A robot's column that turns more than a full circle is stopped by a hinged lever on its fixed iron base, and this piece ties the lever's bracket to that base. All positions are from the column's axis. The base offers a flat deck between radii of 305 and 428 mm, with 9 mm drain holes at 350 mm radius, 45° to either side of the lever. Two upright steel plates, 12 mm thick and 344 mm long, will be welded on top. They stand square to the middle radius, at 306 to 318 mm and 378 to 390 mm. In a crash the lever pushes sideways with up to 166 kN, about 350 mm above the deck, and the bracket must not shift. Yearly need: 300.

A push of 166 kN at 350 mm tips the foot with 58 kN m, so width matters most. The foot is a ring segment from 307 to 426 mm radius and 84° wide, which stops just short of the drains.

Four M20 screws stand at ±33°, beyond the ends of the upright plates, where a key can reach them. The two on the lifting side pull 0.44 m from the far edge: 58 / 0.44 / 2 = 66 kN each.

Two hardened 16 mm pins at ±38° take the sideways force, so it doesn't rest on friction alone. Each carries 83 kN over 20 mm of hole, or 259 MPa, which S355 bears. Their holes are reamed through foot and base together, once the two are screwed up.

The blank is laser-cut from 25 mm plate, which welds readily, and its corners are rounded to 6 mm.

The part in CadQuery (millimetres):

```python
"""Lever foot."""

import math
import cadquery as cq


def polar(radius, angle):
    return radius * math.cos(math.radians(angle)), radius * math.sin(math.radians(angle))


CLEAR = {3: 3.2, 4: 4.5, 5: 5.5, 6: 6.6, 8: 9, 10: 11, 12: 13.5, 16: 17.5, 20: 22, 24: 25}  # ISO 273
TIGHT = 0.02
SHEAR_PIN_D = 16

PLATE_T = 25
BAND_R = 428
LEVER_FOOT = (307, BAND_R - 2, -42, 42)  # radii and angles
LEVER_FOOT_HOLES = [polar(r, a) for r in (335, 395) for a in (-33, 33)]
LEVER_FOOT_PINS = [polar(365, a) for a in (-38, 38)]


def sector(inner, outer, start, end):
    a, b = ([polar(radius, angle) for angle in (start, (start + end) / 2, end)] for radius in (inner, outer))
    return (
        cq.Workplane("XY")
        .moveTo(*a[0])
        .lineTo(*b[0])
        .threePointArc(b[1], b[2])
        .lineTo(*a[2])
        .threePointArc(a[1], a[0])
        .close()
    )


foot = (
    sector(*LEVER_FOOT)
    .extrude(PLATE_T)
    .edges("|Z")
    .fillet(6)
    .faces(">Z")
    .workplane(origin=(0, 0, 0))
    .pushPoints(LEVER_FOOT_HOLES)
    .hole(CLEAR[20])
    .faces(">Z")
    .workplane(origin=(0, 0, 0))
    .pushPoints(LEVER_FOOT_PINS)
    .hole(SHEAR_PIN_D - TIGHT)
)

result = foot
```
